Please design the hub for the wheels of a 54 kg generator, four per set and 80,000 a year.

Distances are outward from the side frame's face. The hub turns on a fixed 12.7 mm steel axle, between that face and a washer, 24 mm across, at 27 mm. A soft tyre is moulded onto it: 100 mm outside, from 7 to 29 mm, and at least 4 mm thick.

One wheel per set is locked by a 9.5 mm bolt, parallel to the axle and 22.8 mm from its centre. Released, its tip stands at 4 mm; set, at 22 mm. It must find a gap easily and then hold about 60 N. Shocks in a van load each wheel with 660 N. The wheels run slowly, outdoors, in wet and grit, without grease.

The brake shapes this part. A closed disc would give the bolt nothing to enter, so the hub is open toward the frame and has six spokes behind a 3 mm outer web. At the bolt's radius the gaps are about 20 mm wide, twice the bolt. The set bolt overlaps the spokes by 14 mm and stops short of the web.

If the web alone held a spoke, 60 N at 8.5 mm would give 14 MPa in a root 32 mm long and 2.6 mm thick. Boss and rim help.

The boss is 26 mm long, which leaves 1 mm of end play. The 660 N shock averages 660 / (12.7 × 26) = 2 MPa. The bore is 13.1 mm, opening to 13.6 by draft, which leaves room for grit.

PP runs on steel without grease and doesn't rust. It is injection moulded in a two-plate tool. The rim is 90 mm across, leaving 5 mm for the tyre.

CAD program (OpenSCAD, mm):

```openscad
// Wheel hub. z outward, from 0.5 mm outside the side frame's face. The brake bolt enters between the spokes.

$fn = 192;

WALL = 3;
SKIRT_X = 186;
RIM_R = 45;
TYRE_X = 193;
AXLE_D = 12.7;
HUB_X = SKIRT_X + 0.5;
HUB_L = 26;

TYRE_Z = TYRE_X - HUB_X;

web = HUB_L - WALL;

spoke_x0 = 8.5;
spoke_x1 = RIM_R - 1.5;
spoke_w = 2 * 1.3;
spoke_draft = 1;

module hub() {
    rotate_extrude()
        polygon([
            [AXLE_D / 2 + 0.2, 0], [9.4, 0], [9.8, web], [RIM_R - 3.2, web], [RIM_R - 2.8, TYRE_Z], [RIM_R - 0.2, TYRE_Z],
            [RIM_R, HUB_L], [AXLE_D / 2 + 0.45, HUB_L],
        ]);
}

module spoke() {
    length = spoke_x1 - spoke_x0;
    height = web - TYRE_Z;
    inset = height * tan(spoke_draft);

    translate([(spoke_x0 + spoke_x1) / 2, 0, web + 1])
        mirror([0, 0, 1])
            linear_extrude(height = height, scale = [1 - 2 * inset / length, 1 - 2 * inset / spoke_w])
                square([length, spoke_w], center = true);
}

union() {
    hub();

    // Six drafted spokes, from inside the web toward the frame, ending 1 mm short of the rim's edge
    for (i = [0:5])
        rotate([0, 0, i * 60])
            spoke();
}
```
